An underwater vehicle is held by a steel bail near each end, and this bracket carries the bail from a frame inside the skin. The frame is a flat upright face with four 9 mm holes for M8 screws, at x ±16 and at 94 and 130 mm above the hull's axis. The bail is a U of 16 mm rod. Its legs stand upright one behind the other, 62 and 162 mm out from the face; their feet sit 102 mm above the axis and are tapped M8, 19 mm deep. The pull is 5.3 kN straight up. The skin's inner radius is 148 mm at the face and narrows to 118 mm at 180 mm out. It works in sea water, and 24 are needed a year.

A 5.3 kN pull at a mean reach of 112 mm puts 594 N m on the foot, so the foot needs height and the far end must stay low under the narrowing skin. I profile the arm on its side from 6061-T6, 48 mm wide, and anodise it.

The foot is 56 mm high and slopes down to a bar 28 mm thick. Pivoting on the foot's top edge, the lower two screws take about 6.2 kN each, well under the 22 kN at which an M8 yields. They have 22 mm deep threads.

The bail's legs stand in 16.5 mm sockets, 10 mm deep, which keep them from leaning; M8 screws come up from below through the remaining 18 mm. The weakest section is at the inner socket, where bending gives about 61 MPa. A 7 mm fillet eases the corner where the gusset meets the bar.

The model, in CadQuery:

```python
"""Bail arm. A gusseted bracket, good for a pull of twice the vehicle's weight; the bail's legs stand in its sockets.

y = 0 is the face on the frame; z = 0 is the arm's underside, 84 mm above the hull's axis.
"""

import cadquery as cq

PITCH = {3: 0.5, 4: 0.7, 5: 0.8, 6: 1, 8: 1.25, 10: 1, 12: 1.25, 16: 1, 20: 1.5}
CLEAR = {3: 3.4, 4: 4.5, 5: 5.5, 6: 6.6, 8: 9}
BAIL_D = 16
BAIL_SPAN = 100
BAIL_ARM, BAIL_ARM_Z, BAIL_GUSSET, BAIL_REACH, BAIL_SOCKET = (48, 175, 28), 84, (50, 56), 112, 10
BAIL_ARM_SCREWS = [(x, BAIL_ARM_Z + z) for z in (10, 46) for x in (16, -16)]


def tapped(places, d, depth):
    """A thread at its major diameter, with the tap drill's run-out below it."""
    return places.cboreHole(d - PITCH[d], d, depth, depth + 2.5 * PITCH[d])


(width, length, height), (gusset, foot) = BAIL_ARM, BAIL_GUSSET
legs = [(0, BAIL_REACH + s * BAIL_SPAN / 2) for s in (1, -1)]

arm = (
    cq.Workplane("YZ")
    .polyline([(0, 0), (length, 0), (length, height), (gusset, height), (gusset - foot + height, foot), (0, foot)])
    .close()
    .extrude(width / 2, both=True)
    .edges(cq.selectors.NearestToPointSelector((0, gusset, height)))
    .fillet(7)
)
arm = tapped(
    arm.copyWorkplane(cq.Workplane("XZ")).pushPoints([(x, z - BAIL_ARM_Z) for x, z in BAIL_ARM_SCREWS]), 8, 22
)
arm = (
    arm.copyWorkplane(cq.Workplane("XY", origin=(0, 0, height)))
    .pushPoints(legs)
    .cboreHole(CLEAR[8], BAIL_D + 0.5, BAIL_SOCKET)
)

result = arm
```
